A small brushed motor has to drive a nylon gear wheel of 24 teeth, module 0.5, 20° pressure angle, at 24:1. The wheel's teeth are straight, cut parallel to its axis, and it swells in humid air. Its axis crosses the motor's at right angles, 9 mm away and 8.6 mm in front of the motor's face. The motor's shaft is 2 mm across and 8 mm long; a bearing boss, 6 mm across, takes the first 1.2 mm. The case has a wall round the boss that ends 1.5 mm from the face, with a hole of 6.1 mm, and a far wall that stands 16.1 mm from the face. The motor runs at about 3,050 rpm, and the push along the shaft reaches about 1 N. The wheel must not be able to turn the motor. The moulding shop has no unscrewing cores, and it needs 100,000 of these a year.

For 24:1 on 24 teeth the thread has a single start, with a lead of π × 0.5 = 1.57 mm. The 9 mm centres leave a pitch diameter of 6 mm, so the lead angle is 4.8°, shallow enough for friction to lock it against the wheel.

Acetal runs well on nylon and moulds accurately. The mould parts along the axis, so it needs no unscrewing core. The thread lies aslant in the wheel's straight teeth, and the wheel swells, so it is thinned to 0.65 mm at the pitch line instead of half the lead, 0.79.

The worm is 11 mm long and starts 2.2 mm from the motor's face. That covers the 7 mm over which the wheel's teeth reach it and leaves 0.7 mm to the wall round the boss and 2.9 mm to the far wall. The bore is reamed to 1.97 mm for a press fit and is 5.8 mm deep; the shaft's end meets its floor, which sets the position without a gauge.

CAD program (build123d, mm):

```python
"""Worm. Its motor end lies on z = 0, 2.2 mm from the motor's face, and z runs along the shaft away from the motor."""

from math import pi, radians, tan
from build123d import *

DRAFT = 0.7
MODULE, PRESSURE_ANGLE, BACKLASH = 0.5, 20, 0.08
WORM_THINNING = 0.1  # more backlash, off the worm's thread: it lies aslant in the straight teeth of a nylon wheel that swells
WORM_PITCH_D, WORM_L, WORM_AT, WORM_LEAD, WORM_TURNS = 6, 11, 2.2, pi * MODULE, 7
SHAFT_L = 8
WORM_BORE, WORM_BORE_L, WORM_CORE = 1.97, SHAFT_L - WORM_AT, 1.2  # reamed; the shaft is pressed in to the bore's floor


class Post(BasePartObject):
    """A round post or cored hole, d across at height tip, that widens by its draft toward height root."""

    def __init__(self, d, tip, root, draft=DRAFT, mode=Mode.ADD):
        length, plane = abs(root - tip), Plane((0, 0, tip), x_dir=(1, 0, 0), z_dir=(0, 0, root - tip))
        wide = d / 2 + length * tan(radians(draft))
        super().__init__(Solid.make_cone(d / 2, wide, length, plane) if draft else Solid.make_cylinder(d / 2, length, plane), mode=mode)


class Pin(Post):
    """A plain cylinder between two heights."""

    def __init__(self, d, start, end, mode=Mode.ADD):
        super().__init__(d, start, end, 0, mode)


class LeadIn(Post):
    """The chamfer at the mouth of a hole of diameter d; way says where the hole goes."""

    def __init__(self, d, mouth, way, size=0.3):
        super().__init__(d - 0.2, mouth + way * (size + 0.1), mouth, 45, Mode.SUBTRACT)


reamed = True

pitch, root = WORM_PITCH_D / 2, WORM_PITCH_D / 2 - 1.25 * MODULE
half = lambda r: (WORM_LEAD + BACKLASH + 2 * WORM_THINNING) / 4 + (r - pitch) * tan(radians(PRESSURE_ANGLE))
crest = pitch + MODULE + 0.1
with BuildPart() as groove:
    with BuildLine() as turn:
        Helix(WORM_LEAD, WORM_LEAD, pitch)
    with BuildSketch(Plane.XZ):
        Polygon((root, -half(root)), (crest, -half(crest)), (crest, half(crest)), (root, half(root)), align=None)
    sweep(path=turn.line, is_frenet=True)
with BuildPart() as worm:
    Pin(WORM_PITCH_D + 2 * MODULE, 0, WORM_L)
    chamfer(worm.edges().group_by(Axis.Z)[-1], 0.5)
    for k in range(1, WORM_TURNS + 1):
        add(groove.part.moved(Pos(0, 0, k * WORM_LEAD)), mode=Mode.SUBTRACT)
    Post(WORM_CORE, WORM_L, 0, mode=Mode.SUBTRACT)
    LeadIn(WORM_BORE, 0, 1)
    if reamed:
        Pin(WORM_BORE, 0, WORM_BORE_L, mode=Mode.SUBTRACT)

result = worm.part
```
